A driverless yard vehicle needs 40 of these a year: the hub that joins a pressed-on band tyre, 200 mm nominal bore (about 199.8 mm before pressing) and 90 mm wide, to a wheel gearbox, and carries 6.5 kN, briefly 17 kN when a laden wheel meets a high bump, and up to 340 N m in rain and grit. From the tyre's middle plane, the gearbox's output face lies 30 mm outboard, with a 50 mm pilot and six M10 threads on an 80 mm circle; its fixed case reaches inboard inside the hub, 130 mm in diameter and then 172 mm from 38 mm inboard, up to a fixed plate at 50 mm. A 4 mm end ring, 208 mm across and held by the same six screws, keeps the tyre from leaving outboard; the hub must stop it inboard.

The gearbox has to sit under the tread, so the hub is a deep dish: a web at the outboard side and a rim that reaches back over the gear case. That keeps the wheel load over the gearbox rather than out beyond its flange. Everything is round, so it is turned from C45, drilled and zinc plated.

The rim is 200.08 mm outside, about 0.3 mm over the tyre's band for a press fit, and 180 mm inside. That leaves a 10 mm wall and 4 mm round the 172 mm case. A 208 mm shoulder, 3 mm thick, stops the tyre inboard and ends 2 mm short of the fixed plate.

The web is 15 mm thick and bored 50.04 mm for the pilot. Its six 11 mm holes clear the M10 screws. At peak torque each screw position passes 340 / (0.04 × 6) = 1.4 kN, which clamping friction can carry.

The part in FreeCAD (millimetres):

```python
"""Wheel hub."""

import math
import FreeCAD as App
import Part
from FreeCAD import Vector

WHEEL_W = 90
RIM_D = 200
RIM_BORE = 180
WEB_T = 15
WHEEL_PILOT = 50
WHEEL_PCD = 80
RIM_SHOULDER = (208, 3)
CLEAR = {3: 3.4, 4: 4.5, 5: 5.5, 6: 6.6, 8: 9, 10: 11, 12: 13.5, 14: 15.5, 16: 17.5}


def rounds(d, z0, z1, points=((0, 0),)):
    return [Part.makeCylinder(d / 2, abs(z1 - z0), Vector(x, y, min(z0, z1))) for x, y in points]


def polar(r, angle):
    return r * math.cos(math.radians(angle)), r * math.sin(math.radians(angle))


def circle_of(pcd, count, start=0):
    return [polar(pcd / 2, start + 360 * k / count) for k in range(count)]


def turned(profile):
    """A solid turned about z from its half section, given as (radius, z)."""
    points = [Vector(r, 0, z) for r, z in profile]
    face = Part.Face(Part.makePolygon(points + points[:1]))
    return face.revolve(Vector(0, 0, 0), Vector(0, 0, 1), 360)


def wheel_profile():
    r, w, web = RIM_D / 2 + 0.04, WHEEL_W / 2, WEB_T - WHEEL_W / 2
    pilot, shoulder, back = WHEEL_PILOT / 2 + 0.02, RIM_SHOULDER[0] / 2, w + RIM_SHOULDER[1]
    return [(pilot, -w), (r - 1, -w), (r, 2 - w), (r, w), (shoulder, w), (shoulder, back), (RIM_BORE / 2, back), (RIM_BORE / 2, web), (pilot + 0.5, web), (pilot, web - 0.5)]


piece = turned(wheel_profile())
piece = piece.cut(rounds(CLEAR[10], -WHEEL_W / 2, 0, circle_of(WHEEL_PCD, 6)))

result = piece.removeSplitter()
Part.show(result)
```
